- Carries welding current, shielding gas and wire from a robot torch's body to its nozzle.
- Datum: the rear end's centre, with z along the torch axis.
- Rear: plugs 21 mm deep into a Ø16.05 brass socket, sealed by an O-ring 9 mm from the end. A collar is soldered on from 21 to 24.5 mm; a nut surrounds the neck up to 38 mm.
- Front: ends at z = 135, 19 mm to the side, pointing 22° off the torch axis. A gas diffuser screws in there with an M13 × 1 thread, 8 mm long. A ceramic cup of 16.1 mm bore slides 24 mm over the end.
- Inside: a 4 mm wire liner, with gas flowing round it.
- Load: 90 A; knocks of up to 75 N sideways at the nozzle, 160 mm beyond the socket.
- Arc heat; 1,500 a year.

Current, gas and wire all share one path, so a copper tube does the whole job. It is 16 mm outside with a 2 mm wall.

- Current: the section is 88 mm², or 1.0 A/mm² at 90 A. At the thread 68 mm² remain, or 1.3 A/mm².
- Gas: the 12 mm bore leaves a 4 mm ring all round the liner.
- Strength: 75 × 0.16 = 12 N m on a section modulus of 275 mm³ gives 44 MPa. Soft copper can yield at 40 MPa, half-hard copper stands 150 MPa or more. So the tube must be half-hard, bent cold without annealing, and its collar soft-soldered, not brazed. A much harder strike bends the neck.

One bend of 22° on a 120 mm radius turns the nozzle. That is 7.5 times the tube's diameter, gentle for both tube and wire. The straight before it is 64 mm, which clears the nut's 38 mm. The straight after it is 28 mm, so the ceramic cup slides on fully. The front end is tapped M13 × 1, 12 mm deep, leaving room beyond the diffuser's thread.

The O-ring in the socket stands in to Ø15.4. A sharp outer edge of Ø16 could cut it as the tube is plugged in, and gas would leak. So the rear end has a smooth chamfer, 1.5 mm long at 20° to the axis, which brings it down to Ø14.9.

CAD program (CadQuery, mm):

```python
"""Gooseneck."""

import math
import cadquery as cq

NECK_D = 16
NECK_WALL = 2
NECK_M = 13
NECK_THREAD = 12
NECK_STRAIGHT = 64
NECK_R = 120
NECK_BEND = 22
NECK_END = 28
LEAD_L = 1.5  # chamfer at the rear end, which passes the O-ring
LEAD_ANGLE = 20  # to the axis


def polar(radius, angle, about=(0, 0)):
    return about[0] + radius * math.cos(math.radians(angle)), about[1] + radius * math.sin(math.radians(angle))


bend = [(NECK_R - polar(NECK_R, a)[0], NECK_STRAIGHT + polar(NECK_R, a)[1]) for a in (0, NECK_BEND / 2, NECK_BEND)]
tip = polar(NECK_END, 90 - NECK_BEND, bend[2])
along = polar(1, 90 - NECK_BEND)
NECK_TIP = cq.Plane(origin=(tip[0], 0, tip[1]), xDir=(along[1], 0, -along[0]), normal=(along[0], 0, along[1]))

path = cq.Workplane("XZ").lineTo(*bend[0]).threePointArc(bend[1], bend[2]).lineTo(*tip)
neck = cq.Workplane("XY").circle(NECK_D / 2).circle(NECK_D / 2 - NECK_WALL).sweep(path)

# a fine thread for the diffuser
neck = neck.cut(cq.Workplane(NECK_TIP).circle(NECK_M / 2).extrude(-NECK_THREAD))

# what the chamfer takes off, drawn 1 mm beyond the metal
slope = math.tan(math.radians(LEAD_ANGLE))
lead = (
    cq.Workplane("XZ")
    .polyline([(NECK_D / 2 - (LEAD_L + 1) * slope, -1), (NECK_D / 2 + slope, -1), (NECK_D / 2 + slope, LEAD_L + 1)])
    .close()
    .revolve(360, (0, 0), (0, 1))
)

result = neck.cut(lead)
```
